- Seals the gap between a mower's chassis floor and the cutter carrier that moves up and down through it.
- Datum: the carrier's foot face, on the spindle axis; up is positive, in mm.
- Carrier: a round cup, 62 across at the foot and 63.2 at 60 above it.
- Chassis: its underside is at 30 with the cutter up and at 60 with it down. The hole is 68 across.
- Lower joint: a 1.5 gap under the carrier's foot, between radius 27 and 31.
- Upper joint: a 1.5 gap under the chassis, between radius 44.2 and 46.8; the ring that forms it leaves 88.4 free inside.
- Only about 8 N pushes the cutter down at its lowest setting, so the pull there should stay under 4 N.
- Splashes, grass juice, cold mornings.
- 30,000 a year.

The pull limit governs everything here. A plain sleeve would have to double its length, so the rubber is folded and mostly bends. EPDM of 60 Shore A stands weather and stays flexible in the cold; it is pressed in a mould and stripped off its core.

Five folds give ten flanks. Over 30 mm of travel each opens by only 3 mm, across a depth of about 10 mm. The wall is 1 mm and the bends are rounded, so strain does not gather in a crease. I estimate 3 N of pull at the lowest cut, to be tested.

The folds lie between the cup and the ring. Their inner edges are at radius 32.2, about 0.6 clear of the cup at its widest, and their crests at 43, which is 1.2 inside the ring.

Both flanges are 1.9 mm thick for gaps of 1.5 mm. That squeeze of 0.4 mm makes the seal without glue.

The part in CadQuery (millimetres):

```python
"""Bellows, drawn with the cutter up. The carrier's foot face, the brief's datum, lies at z = 82."""

import math
import cadquery as cq

WALL = 2.5
WELL = 112
CUP_Z = 82
SHIELD_Z = 78
RING_SQUEEZE = 0.4
BELLOWS_R, BELLOWS_WALL = (33.2, 34.6, 43), 1  # outside, at the folds' roots, the necks and the crests
FOLDS, FOLD_Z, FOLD_PITCH, FOLD_LEAN, FOLD_R = 5, 84.2, 5.4, 0.2, 0.5  # the first flank's middle; each flank's ends lie so far off level; inside radius


def turned(corners, radii):
    """A half section (radius, z) with rounded corners, revolved about the Z axis. The first corner stays sharp."""
    spots = [cq.Vector(*c) for c in corners]
    profile = cq.Workplane("XZ").moveTo(*corners[0])
    for before, p, after, radius in zip(spots, spots[1:], spots[2:] + spots[:1], radii[1:]):
        if radius:
            u, v = (p - before).normalized(), (after - p).normalized()
            back = radius * math.tan(u.getAngle(v) / 2)
            start, end = p - u * back, p + v * back
            profile = profile.lineTo(start.x, start.y).tangentArcPoint((end.x, end.y), relative=False)
        else:
            profile = profile.lineTo(p.x, p.y)
    return profile.close().revolve(360, (0, 0, 0), (0, 1, 0))


def band(line, thickness):
    """The outline of a wall of even thickness, on the left of a line of points."""
    spots, other = [cq.Vector(*p) for p in line], []
    normals = [cq.Vector(a.y - b.y, b.x - a.x).normalized() for a, b in zip(spots, spots[1:])]
    for p, m, n in zip(spots, normals[:1] + normals, normals + normals[-1:]):
        q = p + (m + n) * (thickness / (1 + m.dot(n)))
        other.append((q.x, q.y))
    return list(line) + other[::-1]


def make_bellows():
    """60 Shore A. Its round folds open with little force, so the cutter follows the cam down to the lowest cut."""
    (root, neck, crest), z0, z1, over = BELLOWS_R, SHIELD_Z + WALL, WELL - 1.5, RING_SQUEEZE / 2
    skin, rise = [], BELLOWS_WALL / 2 + FOLD_LEAN
    for k in range(FOLDS):
        low, high = FOLD_Z + k * FOLD_PITCH, FOLD_Z + (k + 0.5) * FOLD_PITCH
        skin += [
            (root if k else neck, low - rise),
            (crest, low - rise + 2 * FOLD_LEAN),
            (crest, high + rise - 2 * FOLD_LEAN),
            (root if k < FOLDS - 1 else neck, high + rise),
        ]
    outside = [0, *(FOLD_R + BELLOWS_WALL * (r == crest) for r, _ in skin), 0]
    inside = [radius and 2 * FOLD_R + BELLOWS_WALL - radius for radius in outside]
    wall = band([(neck, z0), *skin, (neck, WELL)], BELLOWS_WALL)

    lower_ring = (
        cq.Workplane("XY", origin=(0, 0, z0 - over))
        .circle(neck)
        .circle(27.5)
        .extrude(CUP_Z - z0 + 2 * over)
    )
    upper_ring = (
        cq.Workplane("XY", origin=(0, 0, z1 - over))
        .circle(46.4)
        .circle(33.5)
        .extrude(WELL - z1 + 2 * over)
    )
    return turned(wall, outside + inside).union(lower_ring).union(upper_ring)


result = make_bellows()
```
